At the top of a propeller test mast, this part joins two 8 mm wooden dowels to a metal motor bracket. The datum lies midway between the dowels' top ends; the dowels stand 8.2 mm apart along y. The bracket's flat back is at x = −8.15 mm. It is 29 mm wide and runs from 29 mm below the datum to 5 mm above it. It has 2.4 mm holes at y = −12, 0 and +12 mm, in rows 3 and 23 mm below the datum. It is 5.5 mm thick at the outer holes but only 1.8 mm at the middle ones, where the motor lies close behind. The motor's axis is 14 mm beyond the bracket's back. It presses down with 1.4 N and twists with up to 0.035 N m. Yearly need: five, for indoor benches.

Thrust pushes this part down the mast, so it should rest on the dowels and not hang on glue. The upper of its two collars is closed by a 1.6 mm cap that stops on the dowels' ends. The lower one is open. Both have oblong bores 8.3 mm wide, which take the dowels side by side and stop the plate from turning. Glue in both collars takes up the play and keeps the plate from lifting off.

The plate is 4 mm thick and matches the bracket's 29 × 34 mm back. Two pegs, 2.2 mm across and 1.5 mm high, locate the bracket at its middle holes and stay below its 1.8 mm thickness, clear of the motor.

Four 2.2 × 12 mm tapping screws go into 1.85 mm pilots. The plate and the collars behind it give them nearly 5 mm of thread, and a flute behind each pilot leaves room for the screw's tip.

It is printed in PETG on its upper end, with support under the collars, so the bores stand vertical and come out true.

The part in build123d (millimetres):

```python
"""Motor plate, upright.

The origin is at the plate's lower end, in the middle of its thickness and width; the datum between the dowels' top ends lies at (6.15, 0, 29).
DOWEL_Z, PLATE_Z, COLLAR_ZS and MOTOR_FACE are heights from a point 152 mm below the dowels' top ends; BRACKET_ZS count from MOTOR_FACE.
"""

from build123d import *

LOW = (Align.CENTER, Align.CENTER, Align.MIN)
SIDES = (-1, 1)
LEAD_IN = 0.4
PLATE_T, PLATE_W = 4, 29
DOWEL_D, DOWEL_Z, DOWEL_L = 8, 9, 143
DOWEL_PLAY, DOWEL_PITCH, DOWEL_LEAD_IN = 0.3, 8.2, 0.6
DOWEL_X = (PLATE_T + DOWEL_D + DOWEL_PLAY) / 2
SOCKET_H = 9
PLATE_Z, PLATE_H = 123, 34
COLLAR_ZS, COLLAR_X, COLLAR_W = (125.5, 144.6), 12, 27.5
FLUTE_D, FLUTE_X, FLUTE_Y = 4.4, 3, 12.8  # a flute in the collar behind each screw
MOTOR_FACE = 153.5
BRACKET_FOOT = PLATE_Z - MOTOR_FACE
BRACKET_ZS = (-24.5, -4.5)
BRACKET_HOLES = [(s * 12, z) for z in BRACKET_ZS for s in SIDES]
PEG_D, PEG_H = 2.2, 1.5  # two pegs on the plate locate the bracket
BRACKET_PILOT = 1.85


def facing(at, normal):
    return Location(Plane(at, z_dir=normal))


def bore(at, outward, d, depth, lead_in=LEAD_IN):
    """A flat-bottomed hole with a chamfered mouth, to subtract."""
    with BuildPart(mode=Mode.PRIVATE) as tool:
        with BuildSketch(Plane.XZ):
            Polygon((0, 0), (0, -depth), (d / 2, -depth), (d / 2, -lead_in), (d / 2 + lead_in, 0), align=None)
        revolve(axis=Axis.Z)
    return facing(at, outward) * tool.part


def dowel_room(grow=0):
    """The section that both dowels stand in."""
    with BuildSketch(mode=Mode.PRIVATE) as room:
        with Locations((DOWEL_X, 0)):
            SlotCenterToCenter(DOWEL_PITCH, DOWEL_D + DOWEL_PLAY + 2 * grow, rotation=90)
    return room.sketch


with BuildPart() as collar:
    with BuildSketch() as outline:
        Rectangle(COLLAR_X, COLLAR_W, align=(Align.MIN, Align.CENTER))
        fillet(outline.vertices().group_by(Axis.X)[-1], 2)
        add(dowel_room(), mode=Mode.SUBTRACT)
    extrude(amount=SOCKET_H)
    chamfer(collar.faces().sort_by(Axis.Z)[0].inner_wires()[0].edges(), DOWEL_LEAD_IN)
with BuildPart() as plate:
    Box(PLATE_T, PLATE_W, PLATE_H, align=LOW)
    with Locations(*[(0, 0, z - PLATE_Z) for z in COLLAR_ZS]):
        add(collar.part)
    with BuildSketch(Plane.XY.offset(COLLAR_ZS[1] + SOCKET_H - PLATE_Z)):  # the upper collar is closed and stops on the dowels
        add(dowel_room())
    extrude(amount=DOWEL_Z + DOWEL_L - COLLAR_ZS[1] - SOCKET_H)
    with BuildSketch(Plane.YZ.offset(FLUTE_X)):
        with Locations(*[(s * FLUTE_Y, z - BRACKET_FOOT) for z in BRACKET_ZS for s in SIDES]):
            Circle(FLUTE_D / 2)
    extrude(amount=COLLAR_X, mode=Mode.SUBTRACT)
    with Locations(*[facing((-PLATE_T / 2, 0, z - BRACKET_FOOT), (-1, 0, 0)) for z in BRACKET_ZS]):
        Cylinder(PEG_D / 2, PEG_H, align=LOW)
    chamfer(plate.edges().group_by(Axis.X)[0], LEAD_IN)
    for y, z in BRACKET_HOLES:
        add(bore((-PLATE_T / 2, y, z - BRACKET_FOOT), (-1, 0, 0), BRACKET_PILOT, PLATE_T / 2 + FLUTE_X), mode=Mode.SUBTRACT)

result = plate.part
```
